One plate per machine, 300 a year, joins the upper axis of an XY stage to the lower axis's carriage and sets the two square.

Origin: the upper beam's underside, on its centre line; x runs along that beam. The beam is 45 mm wide, with 6 mm side slots for M5 nuts at z 9. Its own carriage passes with studs down to z 21, from 24 mm out.

The lower carriage has its middle at y -8. It offers M5 threads, 12 mm deep, at x ±32, y 9 and -25, and a milled channel 41 mm wide and 2 mm deep along y, centred on x 0. Its roller studs sit in 13 mm wells at x ±30.5, y 30 and -46. They must stay reachable from above and be able to lift out; their flanges are 12.5 mm.

Someone may lean on the upper beam with 100 N, 245 mm from the origin. Keep the plate low: it adds to the stage's height.

The plate must be true on both faces and there are only 300 a year, so it is milled from 6061-T6 flat bar. It is 80 x 66 mm and 8 mm thick, just enough to sink the M5 heads 5.2 mm, below the beam.

A tenon, 40.9 mm wide and 1.8 mm high, enters the channel. Its 0.1 mm of play could skew the plate by 1.5 mrad, so it is held against one flank while the screws are tightened.

Two cheeks, 16 mm high, hold the beam with four M5 screws into its slots. Leaning on the beam tips it about the plate's edge with 100 N x 205 mm = 20.5 N m, about 155 N on each far screw, held by friction. The cheeks are 48 mm long, which keeps them clear of the screw heads at x ±32.

The front edge stops 0.5 mm short of the front wells. Two 14 mm notches open the rear ones, so a stud's flange can pass.

The part in CadQuery (millimetres):

```python
"""Crossing plate. Keyed and screwed to the lower carriage (Y); its cheeks hold the upper beam (X)."""

import cadquery as cq

CLEAR = {3: 3.4, 4: 4.5, 5: 5.5}
EDGE = 0.4  # broken edges and lead-ins
RAIL_W = 45
SLOT_Z = 9
CAR_TOP = 54
CHANNEL_W, CHANNEL_Z = 41, 52
TOOL_HOLES = [(94, 75), (34, 64)]  # M5
ROLLER_X, ROLLER_Y = 38, 30.5
WELL_D = 13
FOOT_L = 80
FOOT_SINK_D = 9.5
FOOT_SINK = 5.2
CHEEK_IN = RAIL_W / 2 + 0.05
CHEEK_OUT = 27
CHEEK_TOP = 16
CROSS_T, CROSS_FRONT, CROSS_R = 8, 39, 4
CROSS_BACK, CROSS_CHEEK_L, CROSS_SCREW_X = CHEEK_OUT, 48, 18
CROSS_NOTCH_D = WELL_D + 1  # over the Y carriage's rear axles
TENON_W, TENON_H = CHANNEL_W - 0.1, CAR_TOP - CHANNEL_Z - 0.2  # held against one milled flank of the Y carriage's channel while it is screwed down, and so squares X
X_BEHIND = 8  # X behind the middle of the Y carriage
BOTH = (1, -1)


def pair(y, z):
    return [(y, z), (-y, z)]


def cheek_outline(low, inside=CHEEK_IN):
    """One upright cheek, with a lead-in for the profile."""
    return [(CHEEK_OUT, low), (CHEEK_OUT, CHEEK_TOP), (CHEEK_IN + EDGE, CHEEK_TOP), (inside, CHEEK_TOP - EDGE + inside - CHEEK_IN), (inside, 0), (0, 0)]


CROSS_SCREWS = [(a * TOOL_HOLES[1][1] / 2, b * TOOL_HOLES[1][0] / 2 - X_BEHIND) for a in BOTH for b in BOTH]

tenon = (
    cq.Workplane("XY")
    .box(TENON_W, CROSS_FRONT + CROSS_BACK, TENON_H, centered=(True, False, False))
    .edges("|Y and <Z")
    .chamfer(EDGE)
    .translate((0, -CROSS_FRONT, -CROSS_T - TENON_H))
)
cheek = (
    cq.Workplane("YZ")
    .polyline([(0, -1), *cheek_outline(-1)])
    .close()
    .extrude(CROSS_CHEEK_L / 2, both=True)
)

plate = (
    cq.Workplane("XY")
    .box(FOOT_L, CROSS_FRONT + CROSS_BACK, CROSS_T, centered=(True, False, False))
    .edges("|Z")
    .fillet(CROSS_R)
    .translate((0, -CROSS_FRONT, -CROSS_T))
    .union(tenon)
    .pushPoints(pair(ROLLER_Y, ROLLER_X - X_BEHIND))
    .hole(CROSS_NOTCH_D)
    .union(cheek)
    .union(cheek.mirror("XZ"))
    .pushPoints(CROSS_SCREWS)
    .cboreHole(CLEAR[5], FOOT_SINK_D, FOOT_SINK)
    .copyWorkplane(cq.Workplane("XZ", origin=(0, -CHEEK_OUT, 0)))
    .pushPoints(pair(CROSS_SCREW_X, SLOT_Z))
    .hole(CLEAR[5])
)

result = plate
```
